We need a catch basin under the robot's misting chamber. It collects drips of disinfectant, dilute peroxide included, and must hold at least 0.7 litres before its overflow runs.

It lies on a flat deck. From the robot's axis (x left, y rear, mm), the neighbours are:
- posts, 16 across flats, at (±122, ±122), and electronics from x = 114;
- a cable boot reaching back to y = −116;
- two 8 mm spigots at (±90.5, 157), standing 4.5 above the deck;
- atomisers hanging to 26 above the deck;
- the chamber's standpipe, ending 23 above the deck at (10, 58).

A 16 mm overflow tube is joined in at (−95, 78), with its mouth 16 above the basin's floor. M3 points are at (±80, −60) and (80, 110), and one for a leak sensor at (−20, 125). Yearly need: 200.

A seamless basin that resists peroxide suggests polypropylene, and 200 a year suits vacuum forming over one simple tool. The sheet is 2 mm.

The rim measures 222 × 260 mm, centred at y = 30. That leaves 3 mm to the electronics and about 4 mm to the rear posts, so there is little width left to gain. The corners have a 55 mm radius, because squarer rear corners would hit the two spigots. They also form easily.

At 24 mm high, the tray stays 2 mm below the atomisers, and the standpipe still ends just inside the rim. Up to the tube's mouth it keeps about 52,000 mm² × 16 mm = 0.8 litres, with 6 mm of wall above that. The sides lean 5° to leave the tool, and the floor's edge is rounded by 5 mm.

Four 3.4 mm screw holes and the 16 mm tube hole go through the floor. The screws need sealing washers.

CAD program (CadQuery, mm):

```python
"""Drip tray."""

import math
import cadquery as cq

CLEAR = {3: 3.4, 4: 4.5, 5: 5.5, 6: 6.6}
TRAY, TRAY_Y, TRAY_CORNER, TRAY_H, TRAY_WALL, TRAY_SCREWS = (222, 260), 30, 55, 24, 2, [(-80, -60), (80, -60), (80, 110)]
LEAK_SCREW = (-20, 125)
DRAIN = (-95, 78)
DRAIN_D = 16
DRAFT = 5


def tray_form(inset):
    """The tray's form, moved inward by inset, narrowing from the rim down to its floor."""
    side = inset / math.cos(math.radians(DRAFT))
    rim = (
        cq.Sketch()
        .rect(TRAY[0] - 2 * side, TRAY[1] - 2 * side)
        .vertices()
        .fillet(TRAY_CORNER - side)
    )
    return (
        cq.Workplane(cq.Plane((0, TRAY_Y, TRAY_H), (1, 0, 0), (0, 0, -1)))
        .placeSketch(rim)
        .extrude(TRAY_H - inset, taper=DRAFT)
        .faces("<Z")
        .edges()
        .fillet(5 - inset)
    )


holes = (
    cq.Workplane("XY")
    .pushPoints([*TRAY_SCREWS, LEAK_SCREW])
    .circle(CLEAR[3] / 2)
    .extrude(TRAY_WALL + 1)
)
drain = cq.Workplane("XY").center(*DRAIN).circle(DRAIN_D / 2).extrude(TRAY_WALL + 1)

result = tray_form(0).cut(tray_form(TRAY_WALL)).cut(holes).cut(drain)
```
